This piece turns a wafer robot's wrist: a belt drives it, and the wrist box stands on it. A fixed pulley of 20 teeth, 190 mm away, must turn it by half the elbow's angle through a GT belt of 5 mm pitch, 9 mm wide.

Depths are below the top of the wrist bearing, which is 20 × 36 × 8 mm; its outer ring must be clamped between hub and box. The box has a 50 mm centring recess, 2 mm deep, six M3 screws on a 43 mm circle and a 3 mm dowel 21.5 mm off the axis, midway between two of them. Seen from above, one tooth groove must stand 2.2° clockwise of the dowel, so that the belt, of 108 teeth and led round an idler, holds the box straight. The link's cover, with a 51 mm hole, lies from 3 to 5 mm down. The belt runs from 12.75 to 21.75 mm. The link's floor is at 23.5 mm, and a fixed post flange, 41 mm across, reaches up to 21.5 mm. The chamber is 67.9 mm wide. A ring with a 48.08 mm collar, 2.8 mm long, is pressed in below to retain the belt. Load: 40 N down, 1 N m turning. 300 yearly.

Twice 20 teeth makes 40, with tips 62.5 mm across. The blank is turned from 6061, and holes and teeth follow on the mill.

The bearing's seat is 36 mm wide and 7.8 mm deep, with a 32 mm lip under it. The ring is 8 mm high, so the box meets it 0.2 mm before it meets the hub, and the six M3 screws clamp it.

The neck is 50 mm across. It centres the box and leaves 0.5 mm in the cover's hole, a narrow gap that keeps dust in. The M3 threads have 2 mm of wall on either side.

The toothed face is 9.5 mm high, with a 66 mm rim 1.5 mm thick above it as the upper belt flange. Below, a recess 48 mm wide and 3 mm deep takes the pressed ring and clears the post's flange.

The part in build123d (millimetres):

```python
"""Wrist hub. z = 0 is its lower face, 22 mm below the top of the wrist bearing, and z points up. Its belt is the upper of the arm's two."""

import math
from collections import namedtuple
from build123d import *

LINK = 190  # between the pivots of each link
REACH = 3
PILOT_PLAY = 0.03  # off each spigot
PIN_FIT = 0.02  # a pin's hole is reamed so much under to grip it, or over to let it slip in
EDGE = 0.5  # lead-in chamfer
SMALL_PIN = 3
SMALL_PIN_IN = 5
LOWER_TEETH = (48, 24)
UPPER_TEETH = (40, 20)
UPPER_BELT_TEETH = 108
UPPER_BELT_Z = 373
UPPER_FACE = 9.5
TIP_R, TOOTH_LEAD_IN, GROOVE_RUN_OUT, RIM_T, WRIST_RIM = 0.7, 0.8, (3, 0.6), 1.5, 66
WRIST_RING = (43, 48, WRIST_RIM, 0.08)
BELT_RING_SEAT = 3
WRIST_BEARING = (20, 36, 8, 27.7, 3)
WRIST_LIP = 32
HUB_NIP = 0.2
WRIST_TOP = 395
WRIST_HUB_D = 50
WRIST_HUB_PCD = 43
IDLER_AT = [(112, 17.4), (82, 14.4)]
IDLER_THROW = 3
IDLER_D = 32


def polar(radius, angle):
    return radius * math.cos(math.radians(angle)), radius * math.sin(math.radians(angle))


def circle_of(diameter, count, start=0):
    return [polar(diameter / 2, start + k * 360 / count) for k in range(count)]


def above(points, z):
    return [Pos(x, y, z) for x, y in points]


def turn(angle):
    return Rot(0, 0, angle)


def broken(section):
    """Radius and height of each corner of a turned section, given as (diameter, height) or (diameter, height, chamfer)."""
    points = [Vector(p[0] / 2, p[1]) for p in section]
    corners = []
    for k, (point, given) in enumerate(zip(points, section)):
        beside = (points[k - 1], points[(k + 1) % len(points)])
        corners += [point + (other - point).normalized() * given[2] for other in beside] if len(given) > 2 else [point]
    return [(p.X, p.Y) for p in corners]


def half_section(section):
    return Face(Wire.make_polygon([(r, 0, z) for r, z in broken(section)]))


def drill(places, d, depth, bore=None, cone=0, tip=0):
    """Holes, plain or with a counterbore (diameter, depth) or a 90 degree countersink."""
    mouth = [(bore[0], 0), (bore[0], -bore[1]), (d, -bore[1])] if bore else [(cone, 0), (d, (d - cone) / 2)] if cone else [(d, 0)]
    with Locations(*places):
        add(Solid.revolve(half_section([(0, 0), *mouth, (d, -depth), (0, -depth - tip)]), 360, Axis.Z), mode=Mode.SUBTRACT)


Profile = namedtuple("Profile", "pitch land back tooth groove")
GT_5M = Profile(5, 0.57, 1.31, (3.02, 1.93), (3.175, 2))  # a reamed groove with a flared mouth: the tooth rolls in 0.07 clear


def pitch_radius(profile, teeth):
    return teeth * profile.pitch / (2 * math.pi)


def tip_diameter(profile, teeth):
    return round(2 * (pitch_radius(profile, teeth) - profile.land), 2)


def groove_circle(profile, teeth):
    d, depth = profile.groove
    return tip_diameter(profile, teeth) - 2 * depth + d


def arm_wheels(k, idler, swing=0):
    """Of the lower (0) or upper (1) belt; swing widens the idler by its throw, or narrows it."""
    big, small = (LOWER_TEETH, UPPER_TEETH)[k]
    return [((0, 0), pitch_radius(GT_5M, big)), ((LINK, 0), pitch_radius(GT_5M, small)), (idler, -IDLER_D / 2 - GT_5M.back - swing * IDLER_THROW)]


LOWER_WHEELS, UPPER_WHEELS = (arm_wheels(k, idler) for k, idler in enumerate(IDLER_AT))


def belt_path(wheels):
    """For each wheel, anticlockwise: centre, radius (negative on the belt's back), the belt's outward angle as it arrives, its wrap, and the run to the next."""
    leaves, runs = [], []
    for (a, ra), (b, rb) in zip(wheels, wheels[1:] + wheels[:1]):
        apart = math.dist(a, b)
        leaves.append(math.atan2(b[1] - a[1], b[0] - a[0]) - math.acos((ra - rb) / apart))
        runs.append(math.sqrt(apart ** 2 - (ra - rb) ** 2))
    return [(centre, r, leaves[k - 1], math.copysign(math.copysign(1, r) * (leaves[k] - leaves[k - 1]) % math.tau, r), runs[k]) for k, (centre, r) in enumerate(wheels)]


def belt_length(path):
    return sum(r * wrap + run for _, r, _, wrap, run in path)


def on_belt(path, along, out):
    """The point that lies so far along the pitch line, and so far outside it."""
    along %= belt_length(path)
    for (x, y), r, start, wrap, run in path:
        if along <= r * wrap + run + 1e-9:
            angle, straight = start + min(along, r * wrap) / r, max(along - r * wrap, 0)
            return x + (r + out) * math.cos(angle) - straight * math.sin(angle), y + (r + out) * math.sin(angle) + straight * math.cos(angle)
        along -= r * wrap + run


def groove_angle(wheels, teeth, k):
    """Where a tooth of the belt lies on wheel k."""
    path = belt_path(wheels)
    step = belt_length(path) / teeth
    middle = belt_length(path[:k]) + path[k][1] * path[k][3] / 2
    x, y = on_belt(path, round(middle / step) * step, 0)
    return math.degrees(math.atan2(y - wheels[k][0][1], x - wheels[k][0][0]))


def toothed_outline(teeth, start):
    """An arm pulley's round grooves and rounded tips."""
    with BuildSketch() as plan:
        with Locations(turn(start)):
            Circle(tip_diameter(GT_5M, teeth) / 2)
        with PolarLocations(groove_circle(GT_5M, teeth) / 2, teeth, start):
            Circle(GT_5M.groove[0] / 2, mode=Mode.SUBTRACT)
        fillet(plan.vertices(), TIP_R)
    return plan.sketch


def cut_teeth(teeth, start, free_end, width):
    """From the face's free end down to its flange, into which the grooves run out a little."""
    waste = Face(Wire.make_circle(tip_diameter(GT_5M, teeth) / 2 + 1)) - toothed_outline(teeth, start)
    extrude(free_end * waste, width, dir=-Plane(free_end).z_dir, mode=Mode.SUBTRACT)
    drill([free_end * place for place in above(circle_of(groove_circle(GT_5M, teeth), teeth, start), 0)], GROOVE_RUN_OUT[0], width + GROOVE_RUN_OUT[1])


WRIST_GROOVE = groove_angle(UPPER_WHEELS, UPPER_BELT_TEETH, 0) - REACH
WRIST_HUB_HOLES = circle_of(WRIST_HUB_PCD, 6)
WRIST_HUB_PIN = polar(WRIST_HUB_PCD / 2, 90)
SHOULDER_TIP, ELBOW_HUB_TIP, WRIST_TIP, ELBOW_PULLEY_TIP = (tip_diameter(GT_5M, teeth) for teeth in LOWER_TEETH + UPPER_TEETH)
WRIST_HUB_H = WRIST_TOP - HUB_NIP - UPPER_BELT_Z
WRIST_SEAT = WRIST_TOP - WRIST_BEARING[2] - UPPER_BELT_Z
WRIST_HUB_SECTION = [
    (WRIST_RING[1], 0, 0.3), (WRIST_TIP, 0, TOOTH_LEAD_IN), (WRIST_TIP, UPPER_FACE), (WRIST_RIM, UPPER_FACE), (WRIST_RIM, UPPER_FACE + RIM_T, 0.3), (WRIST_HUB_D - PILOT_PLAY, UPPER_FACE + RIM_T),
    (WRIST_HUB_D - PILOT_PLAY, WRIST_HUB_H, EDGE), (WRIST_BEARING[1], WRIST_HUB_H, EDGE), (WRIST_BEARING[1], WRIST_SEAT), (WRIST_LIP, WRIST_SEAT), (WRIST_LIP, BELT_RING_SEAT), (WRIST_RING[1], BELT_RING_SEAT)]

with BuildPart() as hub:
    revolve(half_section(WRIST_HUB_SECTION), Axis.Z)
    cut_teeth(UPPER_TEETH[0], -WRIST_GROOVE, Rot(180, 0, 0), UPPER_FACE)
    drill(above(WRIST_HUB_HOLES, WRIST_HUB_H), 3, 8)
    drill(above([WRIST_HUB_PIN], WRIST_HUB_H), SMALL_PIN - PIN_FIT, SMALL_PIN_IN)

result = hub.part
```
